- Pivot shaft of a prosthetic knee, joining two outer links through the part between them.
- Datum: the shoulder that bears on the first link, 1 mm below its outer face.
- First link: 6 mm thick, eye 12.5 mm; recess 1 mm deep, radius 8.4 mm, with a flat 6.8 mm from the axis. The shaft must not turn or shift in it.
- Two needle bearings without inner rings, bore 12 mm, 10 mm wide, centred 11.9 and 44.1 mm from the datum. A brake pad may rub between them.
- Second link: 51 to 57 mm from the datum, 12 H7 eye, slides on by hand. A screw, M8 × 0.5, enters the tip and must bear on the link.
- Each link loads the shaft with 5.1 kN at proof, 8.4 kN once in test.
- Sweat outside; 800 a year, light.

Needles run straight on this shaft, so its surface must be hard, while the bent core must stay tough. Case-hardened 16MnCr5 gives both. It is turned, hardened and ground, with nickel where it shows. Bore and thread are masked while the shaft is carburised, or the fine thread would harden right through and turn brittle.

The journal is 11.99 mm. The press seat under the head is 12.53 mm, so the ground journal passes through the first link's eye untouched before the seat bites. The 16.5 mm head has one flat, which keys it in the recess.

A 7.5 mm bore from the tip saves weight and takes the M8 × 0.5 thread. Each link pulls 9.9 mm outside a bearing's centre. At proof that is 50 N m on 144 mm³, or 350 MPa. The single test load gives 580 MPa, close to the core's yield, which I accept once.

The shaft is 56.65 mm long under the head, 0.4 mm short of the far link's face, so the screw bears on the link.

The part in OpenSCAD (millimetres):

```openscad
// Front shaft. The shoulder under its head is at z = 0 and the shaft runs toward -z, so the brief's distances are negative here.

$fn = 96;

WIDTH = 44;  // of the part between the links
LEAD_IN = 0.4;
SMALL_LEAD_IN = 0.3;
SIDE_PLAY = 0.05;  // sideways, between the links; set by the scalloped screw in the shaft's tip
DRILL_POINT = 140;
FRONT_BORE = 12;
WASHER_THICK = 1;
LINK_THICK = 6;
KEY_EYE = 12.5;
EYE_PRESS = 0.03;
SHAFT_PLAY = 0.01;
SHAFT_DRILL_DEPTH = 56;
SHAFT_SHORT = 0.4;  // of its tip, so that the scalloped screw bears on the link
SHAFT_MOUTH = 8.2;  // clears the screw's plain neck and takes a centre
SHAFT_MOUTH_DEPTH = 1.2;
SHAFT_CENTRE = 9.2;
SHAFT_HEAD_D = 16.5;
SHAFT_HEAD_HEIGHT = 2.7;
SHAFT_HEAD_SUNK = 1;
SHAFT_HEAD_CHAMFER = 1.5;
SHAFT_FLAT = 6.8;
SCALLOP_THREAD = 8;
SCALLOP_PITCH = 0.5;
SHAFT_THREAD_DEPTH = 7.5;
LINK_INSIDE = WIDTH / 2 + WASHER_THICK + SIDE_PLAY / 2;
LINK_OUTSIDE = LINK_INSIDE + LINK_THICK;
SHAFT_SEAT = LINK_THICK - SHAFT_HEAD_SUNK - SMALL_LEAD_IN;  // this and the next from under the shaft's head
SHAFT_LENGTH = 2 * LINK_OUTSIDE - SHAFT_HEAD_SUNK - SHAFT_SHORT;
eps = 0.01;

function point_height(d) = d / 2 / tan(DRILL_POINT / 2);

// The ground part of a front shaft as (radius, z), from its tip to its head: raceway and press seat.
function shaft_profile() =
    let (journal = (FRONT_BORE - SHAFT_PLAY) / 2, seat = (KEY_EYE + EYE_PRESS) / 2)
    [
        [journal - LEAD_IN, -SHAFT_LENGTH],
        [journal, LEAD_IN - SHAFT_LENGTH],
        [journal, -SHAFT_SEAT - (seat - journal)],
        [seat, -SHAFT_SEAT],
        [seat, 0]
    ];

// The head as (radius, z), from its shoulder to its top.
function head_profile() = [
    [SHAFT_HEAD_D / 2, 0],
    [SHAFT_HEAD_D / 2, SHAFT_HEAD_HEIGHT - SHAFT_HEAD_CHAMFER],
    [SHAFT_HEAD_D / 2 - SHAFT_HEAD_CHAMFER, SHAFT_HEAD_HEIGHT]
];

// A blind hole from z = 0 upward, with the drill's point.
module drilled(d, depth) {
    rotate_extrude()
        polygon([[0, -eps], [d / 2, -eps], [d / 2, depth], [0, depth + point_height(d)]]);
}

// A flat-bottomed hole from z = 0 upward.
module bored(d, depth) {
    translate([0, 0, -eps])
        cylinder(d = d, h = depth + eps);
}

// A 60 degree centre from z = 0 upward.
module centred(d) {
    height = d / 2 / tan(30) + eps;
    translate([0, 0, -eps])
        cylinder(r1 = height * tan(30), r2 = 0, h = height);
}

difference() {
    rotate_extrude()
        polygon(concat(
            [[0, -SHAFT_LENGTH]],
            shaft_profile(),
            head_profile(),
            [[0, SHAFT_HEAD_HEIGHT]]
        ));

    translate([-SHAFT_HEAD_D / 2, -SHAFT_FLAT - SHAFT_HEAD_D, -SHAFT_HEAD_D / 2])
        cube(SHAFT_HEAD_D);

    // Tapped for the scalloped screw, and drilled on to save weight
    translate([0, 0, -SHAFT_LENGTH]) {
        drilled(SCALLOP_THREAD - SCALLOP_PITCH, SHAFT_DRILL_DEPTH);
        bored(SCALLOP_THREAD, SHAFT_THREAD_DEPTH);
        bored(SHAFT_MOUTH, SHAFT_MOUTH_DEPTH);
        centred(SHAFT_CENTRE);
    }
}
```
